Design the optic that couples eight light channels between chips on a circuit board and a fibre ferrule. Datum: board top z=0; y from the module's rear tip; centreline x=0 (mm).

Lasers and photodiodes face up at y=25.7, z=0.25, at x=±0.625, ±0.875, ±1.125 and ±1.375. Light is 850 nm. Driver chips, 2.2 × 2.0 × 0.25, lie at x=±1.5, y=24.15, with fine gold wires; cover them all against dust.

The ferrule's face stands at y=28, its fibres on z=1.95 at the same x. It has two 0.7 guide holes at x=±2.3. A clip, 6.8 wide, presses on the rear at y=20 and holds the ferrule on with about 3 N.

Room: 10.4 wide, 3.6 high. The board reaches about 80 °C. We make 200,000 a year.

Light must leave the board upward and enter the fibres level, so one 45 degree face turns it. In polycarbonate total reflection starts near 39 degrees, so the bare face reflects and needs no coating. I mould the block clear in one piece.

Each channel has a lens over the chip, radius 0.22, and another toward the fibre, radius 0.30. Both are about 0.24 across, which fits the 0.25 pitch. The lower row faces the mould's opening. The front row sits 0.55 deep in a slot, so the ferrule cannot touch it, and a slide forms it.

The same slide forms two pegs, 0.69 in diameter and 1.4 long, so lenses and pegs keep their places to each other.

Underneath, a room 0.6 high covers chips and wires, and the wall round it, 1.05 thick, is glued to the board. At the rear, two ears keep the clip central on a seat 7.1 wide.

CAD program (FreeCAD, mm):

```python
"""Lens block. It stands on z = 0, the top of the board."""

import FreeCAD as App
import Part
from FreeCAD import Vector
from math import radians, tan

DRAFT = 2.5
AXIS_Z = 5.2
PIN_D = 0.7
PIN_PITCH = 4.6
FIBRE_PITCH = 0.25
CARD_T = 1.0
CARD_Z = 2.25
BOARD_TOP = CARD_Z + CARD_T
ARRAY_X = 1.0
ARRAY_Y = 25.7
CHANNEL_X = [s * (ARRAY_X + (k - 1.5) * FIBRE_PITCH) for s in (1, -1) for k in range(4)]
LENS_Y, LENS_W, LENS_H, LENS_WALL, LENS_ROOM_H = (20.0, 28.0), 10.0, 3.4, 1.05, 0.6
DIE_LENS, FIBRE_LENS, FIBRE_GAP = (0.22, 0.035), (0.3, 0.025), 0.55  # radius and rise; they image the fibre's core of 0.05 about 0.04 wide on the photodiode
BEAM_Z = AXIS_Z - BOARD_TOP
CLIP_W = 6.8


def frustum(width, y0, y1, height, draft):
    """A rectangle at z = 0 that narrows by its draft toward its top."""
    x, y = width / 2, (y1 - y0) / 2
    d = height * tan(radians(draft))
    wedge = Part.makeWedge(-x, 0, -y, -y + d, -x + d, x, height, y, y - d, x - d)
    return wedge.rotated(Vector(0, 0, 0), Vector(1, 0, 0), 90).translated(Vector(0, (y0 + y1) / 2, 0))


def block(width, y0, y1, height, r=0.5, draft=DRAFT):
    """A rounded rectangle at z = 0 that narrows by its draft toward its top."""
    solid = frustum(width, y0, y1, height, draft)
    return solid.makeFillet(r, [e for e in solid.Edges if e.BoundBox.ZLength > height / 2])


def lean(height):
    """How far an end face leans over its height."""
    return height * tan(radians(1))


y0, y1 = LENS_Y
web = LENS_ROOM_H + LENS_WALL

body = block(LENS_W, y0 - 0.8, y1 + 1, LENS_H, draft=1).common(
    Part.makeBox(2 * LENS_W, y1, 2 * LENS_H, Vector(-LENS_W, 0, -LENS_H))
)

# seat of the clip
seat = frustum(CLIP_W + 0.3 - 2 * lean(LENS_H), y0 - 3, y0, LENS_H, -1)

room = block(LENS_W - 2 * LENS_WALL, y0 + LENS_WALL, y1 - LENS_WALL, LENS_ROOM_H)

# the 45 degree face turns the light toward the ferrule
pocket_x = (LENS_W - 2.4) / 2
mirror_pocket = Part.Face(Part.makePolygon([
    Vector(-pocket_x, y0 + LENS_WALL + 0.1, web),
    Vector(-pocket_x, ARRAY_Y + web - BEAM_Z, web),
    Vector(-pocket_x, ARRAY_Y + LENS_H - BEAM_Z, LENS_H),
    Vector(-pocket_x, y0 + LENS_WALL + 0.05, LENS_H),
    Vector(-pocket_x, y0 + LENS_WALL + 0.1, web),
])).extrude(Vector(2 * pocket_x, 0, 0))

fibre_gap = Part.makeBox(3.4, FIBRE_GAP, 0.6, Vector(-1.7, y1 - FIBRE_GAP, BEAM_Z - 0.3))
fibre_gap = fibre_gap.makeFillet(
    0.2, [e for e in fibre_gap.Edges if e.BoundBox.YLength > FIBRE_GAP / 2]
)

die_lenses = [
    Part.makeSphere(DIE_LENS[0], Vector(x, ARRAY_Y, LENS_ROOM_H + DIE_LENS[0] - DIE_LENS[1]))
    for x in CHANNEL_X
]
fibre_lenses = [
    Part.makeSphere(FIBRE_LENS[0], Vector(x, y1 - FIBRE_GAP - FIBRE_LENS[0] + FIBRE_LENS[1], BEAM_Z))
    for x in CHANNEL_X
]

pins = []
for x in (PIN_PITCH / 2, -PIN_PITCH / 2):
    pin = Part.makeCylinder(PIN_D / 2 - 0.005, 1.4, Vector(x, y1, BEAM_Z), Vector(0, 1, 0))
    pins.append(pin.makeChamfer(0.12, [e for e in pin.Edges if e.BoundBox.YMin > y1 + 1]))

result = body.cut(seat).cut(room).cut(mirror_pocket).cut(fibre_gap)
for solid in die_lenses + fibre_lenses + pins:
    result = result.fuse(solid)

Part.show(result)
```
